In a line-painting robot, an upright wall carries the sliding spray tool, screens the machinery ahead from paint, and braces the left wheel's leg. Datum: ground under the rear axle's middle; x forward, y left, z up, mm.

- Deck lip: rear face x 90; rivets at y 30/152/170, z 234.
- Deck's left wing: z 216 to 219, with a handle bracket on it up to z 222; the inner edge of both is at y 182, and the wall must clear it.
- Jug tray: side face y 6; rivets at (x 72, z 135/195).
- Leg: inner face y 182, M5 at x ±18, z 150 and 188. Driving and braking push the tyre with 126 N fore and aft at the ground.
- Spray tool: slides on a flat face at x 87, on M5 studs at y 76, z 205/310/335. It covers y 62 to 136 and reaches z 438 when raised.
- Hose fittings, 14 thread: (y 147, z 325), (168,325), (48,265).
- Cable holes: 24 at (157,194), 14 at (36,194).
- Cable ties near (x 66, z 255) on the tray side and (45,190) on the leg side.
- 400 a year, wet with paint.

Three faces have to be joined: the deck lip and, at right angles to it, the tray and the leg. One folded sheet does it without a weld, so this is 3 mm 5052-H32, laser cut with two folds.

The main panel stands between x 87 and 90 and rises to z 441, just above the raised tool, so the slide has metal behind it up to its top. It narrows to y 140 up there because only the slide needs it.

The right edge folds back into a flange against the tray, which stiffens the panel. The left edge folds back into an arm along the leg. The arm lies in the plane of the driving force, where sheet is stiff, and drops to z 140 to reach the lower screws. Even if it took the whole 126 N, the moment about the screws' middle would be 126 × 0.169 = 21 N m, or some 200 N a screw.

CAD program (CadQuery, mm):

```python
"""Tool wall."""

import math
import cadquery as cq

SIDES = (1, -1)                               # left, right
CLEAR = {3: 3.4, 4: 4.5, 5: 5.5, 6: 6.6}      # ISO 273, medium
RIVET_HOLE = 4.9
GROMMET_HOLES = {"motor": 24, "valve": 14, "battery": 18}   # each passes the plug of its lead
T = 3
DECK_Z = 216
DECK_TOP = DECK_Z + T
WING_Y, DIVIDE_Y = 182, 6                     # inner edge of the deck's wings; the wall between jug and tool
WALL_X, WALL_Z, WALL_TOP, WALL_ARM_Z = 87, 110, 441, 165
VALVE_TIE = (66, 255)
MOTOR_TIE = (45, 190)
LIP_RIVETS = [(y, 234) for y in (30, 152, 170)]
DIVIDE_RIVETS = [(72, 135), (72, 195)]
WALL_GROMMETS = {"motor": (157, 194), "valve": (36, 194)}
LEG_W = 60
LEG_SCREW_X = 18
LEG_SIDE_Z = 188
BRACE_X, BRACE_Z, BRACE_SCREW_Z = 58, 140, 150   # inboard of the wheel, the tool wall's arm reaches down the left leg to a second pair of screws
RAIL_Y = (62, 136)
WALL_STUDS = [(76, z) for z in (205, 310, 335)]
BULKHEADS = {"suction": (147, 325), "return": (168, 325), "feed": (48, 265)}
BULKHEAD_D = 14


def across(y):
    """The upright plane at y, with x and z as its coordinates; it extrudes toward -y."""
    return cq.Workplane("XZ", origin=(0, y, 0))


LEFT, RIGHT = SIDES


def plate(plane, outline, t, holes=()):
    """A flat face of a piece. A third number rounds that corner of the outline; holes: (diameter, centres)."""
    points = [p[:2] for p in outline]
    flat = cq.Sketch().polygon(points + points[:1])
    for p in outline:
        if len(p) > 2:
            corner = cq.selectors.NearestToPointSelector((p[0], p[1], 0))
            flat = flat.reset().vertices(corner).fillet(p[2])
    for d, centres in holes:
        flat = flat.reset().push(centres).circle(d / 2, mode="s")
    return plane.placeSketch(flat.reset()).extrude(t)


def bend(y, side, bottom, top, t=T):
    """A bend of inside radius t. At y the inside faces would meet; from there the wall runs to the given side and the other leg aft."""
    c = math.sqrt(0.5)
    return (
        cq.Workplane("XY", origin=(WALL_X - t, y + side * t, bottom))
        .moveTo(t, 0)
        .threePointArc((t * c, -side * t * c), (0, -side * t))
        .lineTo(0, -side * 2 * t)
        .threePointArc((2 * t * c, -side * 2 * t * c), (2 * t, 0))
        .close()
        .extrude(top - bottom)
    )


LEG_SIDE_SCREWS = [(s * LEG_SCREW_X, LEG_SIDE_Z) for s in SIDES]
WALL_ARM_SCREWS = LEG_SIDE_SCREWS + [(s * LEG_SCREW_X, BRACE_SCREW_Z) for s in SIDES]


def shifted(points, by):
    return [(x + by[0], y + by[1]) for x, y in points]


def grommet_holes(places):
    return [(GROMMET_HOLES[lead], [at]) for lead, at in places.items()]


right, left, arm_top = DIVIDE_Y + T, WING_Y - T, DECK_Z - 4

wall = plate(
    cq.Workplane("YZ", origin=(WALL_X, 0, 0)),
    [(right + T, WALL_Z), (RAIL_Y[1] + 4, WALL_Z, 8), (left - T - 8, WALL_ARM_Z), (left - T, WALL_ARM_Z), (left - T, DECK_TOP + 2, 1.5),
     (WING_Y - 0.5, DECK_TOP + 2, 3), (WING_Y - 0.5, 350, 10), (RAIL_Y[1] + 4, WALL_TOP, 10), (right + T, WALL_TOP)],
    T,
    [(RIVET_HOLE, LIP_RIVETS), (5, WALL_STUDS), (BULKHEAD_D + 0.2, list(BULKHEADS.values())), *grommet_holes(WALL_GROMMETS)],
)
wall = wall.union(bend(right, LEFT, WALL_Z, WALL_TOP))
wall = wall.union(plate(
    across(right),
    [(WALL_X - T, WALL_Z), (WALL_X - T, WALL_TOP), (73, WALL_TOP, 5), (50, 335, 20), (60, WALL_Z, 5)],
    T,
    [(RIVET_HOLE, DIVIDE_RIVETS), (4, shifted([(-4.5, 0), (4.5, 0)], VALVE_TIE))],
))
wall = wall.union(bend(left, RIGHT, WALL_ARM_Z, arm_top))
wall = wall.union(plate(
    across(WING_Y),
    [(WALL_X - T, WALL_ARM_Z), (WALL_X - T, arm_top), (-LEG_W / 2, arm_top, 4), (-LEG_W / 2, BRACE_Z, 4),
     (LEG_W / 2, BRACE_Z, 10), (BRACE_X, WALL_ARM_Z, 15)],
    T,
    [(CLEAR[5], WALL_ARM_SCREWS), (4, shifted([(0, -4.5), (0, 4.5)], MOTOR_TIE))],
))

result = wall
```
